- Forms deck, rear and roof of a 10 kV breaker's earthed frame; 1,000 a year, indoors.
- Datum: middle pole's axis at the mounting face; y toward the operator, z up.
- Poles at x 0, ±210: four M10 screws each at ±52, y −60/62, and one at z 380 into a lug ending at y 148, pulled with 980 N. A 40 mm rod and cooling air rise through each.
- Lower terminals (76 mm, z 237) need 120 mm of air.
- Opening springs, 20 mm across, stand at y 141 up to z 151. Each pulls about 430 N on two M8 screws at z 183/199.
- Rear M12 feet: x ±262, y −60. The floor joins at y −36, z 5.
- Roof, z 445: M5 for interlock at x −272, 135, 270, y 176.5/191.5; M5 for rail at x −262, −112, 38, y 228; 6 mm push rod (69, 225); 35 mm cable bush (99, 195); cover lips, 22 mm wide (±269, 296).

One earthed shell has to seat three poles and stay clear of their terminals. I fold it from a single 4 mm sheet of S235, laser-cut and powder-coated, so no joint lies between a pole's deck screws and its wall screw.

The deck is at 70 mm. The terminals end at 237 − 38 = 199 mm, which leaves 129 mm of air. From y 96 the sheet slopes up to the wall at y 148. A wall straight down at 148 would run through the opening springs, which occupy y 131 to 151.

Deck openings of 100 mm leave 30 mm round each rod for air, which enters by three 100 × 20 mm windows in the nose. The sheet then turns under to meet the floor. Four 11 mm holes there admit the key to the rear pole screws; the outermost two are reached through the feet. The feet's own 20 mm holes end 2 mm from the nose's lower bend, and folding would pull them out of round if they were laser-cut to size. I have them cut as 8 mm pilots, which stay 8 mm from the bend, twice the sheet's thickness, and opened to 20 mm from below after folding, before the coating. Slots of 26 × 4 mm take the cover's lips. The sheet is 588 mm wide.

The model, in FreeCAD:

```python
"""Frame back."""

from math import sin, tan

import FreeCAD as App
import Part
from FreeCAD import Vector

X = Vector(1, 0, 0)
Y = Vector(0, 1, 0)
Z = Vector(0, 0, 1)

PITCH = 210
POLES = (-PITCH, 0, PITCH)
WIDTH = 588
SHEET, EDGE_BREAK = 4, 0.25  # SHEET is also the frame's inside bend radius
FLOOR = 5
DECK = 70
KNEE = 226
TOP = 445
NOSE, SLOPE_FOOT, WALL, FRONT = -80, 96, 148, 308  # their places along y
SEAM = -36  # butt weld between frame back and floor
SLOPE = Vector(0, WALL - SLOPE_FOOT, KNEE - DECK).normalize()
WINDOW, WINDOW_Z = (100, 20), 36
FEET = [(x, y) for x in (-262, 262) for y in (-60, 215)]  # the key reaches the outermost pole screws through two of them
FOOT_D = 22
LOOM_ENTRY = (99, 195)
ENTRY_D = 35
COVER_T = 1.5
HOOK_X = (258, 280)
HOOK_REACH = 12.5
HOOK_PLAY = 1.5
LUG_Z = 310
FOOT_SCREWS = [(x, y) for x in (-52, 52) for y in (-60, 62)]
HANGER_SCREWS = (119, 136)  # up the slope from its foot
LOCK = Vector(184, 484, 0)
LOCK_BRACKETS = [(-257, -1), (120, 1), (285, -1)]  # outer face, and the way the foot points
LOCK_FEET = [(15, -7.5), (15, 7.5)]
PUSH_ROD = (69, 225)
RAIL_Y = 228
RAIL_SCREWS = (-262, -112, 38)


def shape(*corners):
    """A closed outline through corners (point, radius)."""
    rounds = []
    for i, (p, radius) in enumerate(corners):
        if not radius:
            rounds.append((p, None, p))
            continue
        before = (corners[i - 1][0] - p).normalize()
        after = (corners[(i + 1) % len(corners)][0] - p).normalize()
        half = before.getAngle(after) / 2
        reach = radius / tan(half)
        middle = p + (before + after).normalize() * (radius / sin(half) - radius)
        rounds.append((p + before * reach, middle, p + after * reach))
    edges = []
    for (start, middle, end), following in zip(rounds, rounds[1:] + rounds[:1]):
        if middle is not None:
            edges.append(Part.Arc(start, middle, end).toShape())
        edges.append(Part.LineSegment(end, following[0]).toShape())
    return Part.Face(Part.Wire(edges))


def beside(path, t):
    """The path moved t to its left, and which way it turns at each corner."""
    ways = [(q - p).normalize() for p, q in zip(path, path[1:])]
    pairs = list(zip(ways[:1] + ways, ways + ways[-1:]))
    return [p + X.cross(a + b) * (t / (1 + a.dot(b))) for p, (a, b) in zip(path, pairs)], [round(a.cross(b).x, 6) for a, b in pairs]


def folded(path, t, radius):
    """The section of bent sheet that lies left of the path."""
    other, turns = beside(path, t)
    near = [(p, turn and radius + t * (turn > 0)) for p, turn in zip(path, turns)]
    far = [(p, turn and radius + t * (turn < 0)) for p, turn in zip(other, turns)]
    return shape(*near, *far[::-1])


def drill(d, way, *mouths):
    """Cutters for holes through the sheet, from each mouth along way."""
    return [Part.makeCylinder(d / 2, SHEET + 2, Vector(*mouth) - way, way) for mouth in mouths]


def on_slope(x, along):
    return Vector(x, SLOPE_FOOT, DECK) + SLOPE * along


FRAME_PATH = [(FRONT - COVER_T, TOP), (WALL, TOP), (WALL, KNEE), (SLOPE_FOOT, DECK), (NOSE, DECK), (NOSE, FLOOR), (SEAM, FLOOR)]


def folded_frame():
    """Top, back wall, slope, deck and nose in one folded sheet."""
    path = [Vector(-WIDTH / 2, y, z) for y, z in FRAME_PATH]
    back = folded(path, SHEET, SHEET).extrude(X * WIDTH)
    cuts = [
        Part.makeBox(WINDOW[0], 3 * SHEET, WINDOW[1], Vector(x - WINDOW[0] / 2, NOSE - SHEET, WINDOW_Z - WINDOW[1] / 2))
        for x in POLES
    ]
    cuts += drill(100, -Z, *[(x, 0, DECK) for x in POLES])  # for the rods
    cuts += drill(11, -Z, *[(x + dx, y, DECK) for x in POLES for dx, y in FOOT_SCREWS])
    cuts += drill(11, Y, *[(x, WALL, DECK + LUG_Z) for x in POLES])
    cuts += drill(9, SLOPE.cross(X), *[on_slope(x, s) for x in POLES for s in HANGER_SCREWS])
    cuts += drill(FOOT_D - 2, Z, *[(x, y, FLOOR) for x, y in FEET if y < SEAM])  # 8 mm pilots in the flat sheet, opened after folding
    cuts += drill(11, Z, *[(x + dx, y, FLOOR) for x in POLES for dx, y in FOOT_SCREWS if y < SEAM and abs(x + dx) < PITCH])  # for the key
    cuts += drill(5, -Z, *[(x + way * dx, LOCK.x + dy, TOP) for x, way in LOCK_BRACKETS for dx, dy in LOCK_FEET], *[(x, RAIL_Y, TOP) for x in RAIL_SCREWS])
    cuts += drill(6.2, -Z, (*PUSH_ROD, TOP), (-204, 188, TOP))
    cuts += drill(ENTRY_D, -Z, (*LOOM_ENTRY, TOP))
    length = HOOK_X[1] - HOOK_X[0] + 4
    for side in (-1, 1):  # for the cover's hooks
        x = side * sum(HOOK_X) / 2
        y = FRONT - HOOK_REACH + COVER_T + HOOK_PLAY - SHEET / 2
        slot = Part.makeBox(length, SHEET, SHEET + 2, Vector(x - length / 2, y - SHEET / 2, TOP - SHEET - 1))
        cuts.append(slot.makeFillet(1, [e for e in slot.Edges if e.BoundBox.ZLength > SHEET]))
    return back.cut(cuts).Solids[0]


sheet = folded_frame()
least = 50


def is_cut(edge):
    """Whether the edge runs round the sheet or round one of its larger openings."""
    if len(edge.Vertexes) == 1:
        return edge.Length > least
    if abs(edge.Length - SHEET) < 1e-3:  # across the sheet's thickness
        return False
    if abs(edge.Length - WIDTH) < 1e-3:  # the sheet's two ends, not its bend lines
        return any(abs(edge.CenterOfMass.y - y) < 1e-3 for y in (FRONT - COVER_T, SEAM))
    return True


result = sheet.makeChamfer(EDGE_BREAK, [edge for edge in sheet.Edges if is_cut(edge)])
Part.show(result)
```
